- Job: lead a 3 mm braided cord out of a hole under a drone without chafing or a sharp kink. A load swings on the cord in every direction.
- Datum: underside of the plastic wall, on the hole's axis, z up. The wall is about 1.6 mm thick and the hole 6.5 mm.
- Above the wall the cord ends in a knot on a steel washer, 5.3 x 10 x 1 mm, which must stay centred on the cord.
- Pull: 1.8 N steady, 60 N in a jerk.
- It is pushed in by hand from below and must stay in when the cord is slack.
- Sunlight and weather; 300,000 a year.

Flexing outdoors in sunlight suits EPDM, moulded round a core pin.

Below the wall the sleeve is a cone, 8.4 mm across at the top and 5 mm at its tip, 14 mm down. Its stiffness fades along the cord, so the bend spreads instead of forming at the hole's edge.

A 5 mm neck passes the 6.5 mm hole with 0.75 mm all round, which lets the sleeve tilt with the swing. Above the wall an 8.2 mm collar keeps it in. The collar tapers upward, so a thumb can squeeze it through from below.

On top, a 5.7 mm spigot grips the 5.3 mm washer and centres it. In a jerk the rubber is squeezed between washer and wall. If it gives way, the 10 mm washer still can't pass the hole, so the sleeve isn't what holds the 60 N. The bore is 3 mm at the tip, close on the cord, and opens slightly upward.

The part in CadQuery (millimetres):

```python
"""Cord sleeve."""

import cadquery as cq

PLAY = 0.1
SIDE = "XZ"
FITTING_WALL = 1.6
CORD_D = 3
SLEEVE_L = 14
SLEEVE_NECK = 5
KNOT_WASHER, KNOT_SEAT = (5.3, 10, 1), FITTING_WALL + 1.6  # ISO 7089 M5, wider than the hole in the wall


def turned(profile):
    """A profile (radius, z) revolved about z."""
    return cq.Workplane(SIDE).polyline(profile).close().revolve(360, (0, 0, 0), (0, 1, 0))


neck, top, spigot = SLEEVE_NECK / 2, FITTING_WALL + 0.1, KNOT_SEAT + KNOT_WASHER[2]
grip = KNOT_WASHER[0] / 2 + 2 * PLAY
stiffener = turned([(CORD_D / 2, -SLEEVE_L), (2.5, -SLEEVE_L), (4.2, -0.8), (neck, -0.8), (neck, top), (4.1, top),
                    (grip + 0.5, KNOT_SEAT), (grip, KNOT_SEAT), (grip, spigot), (CORD_D / 2 + 0.2, spigot)])

result = stiffener
```
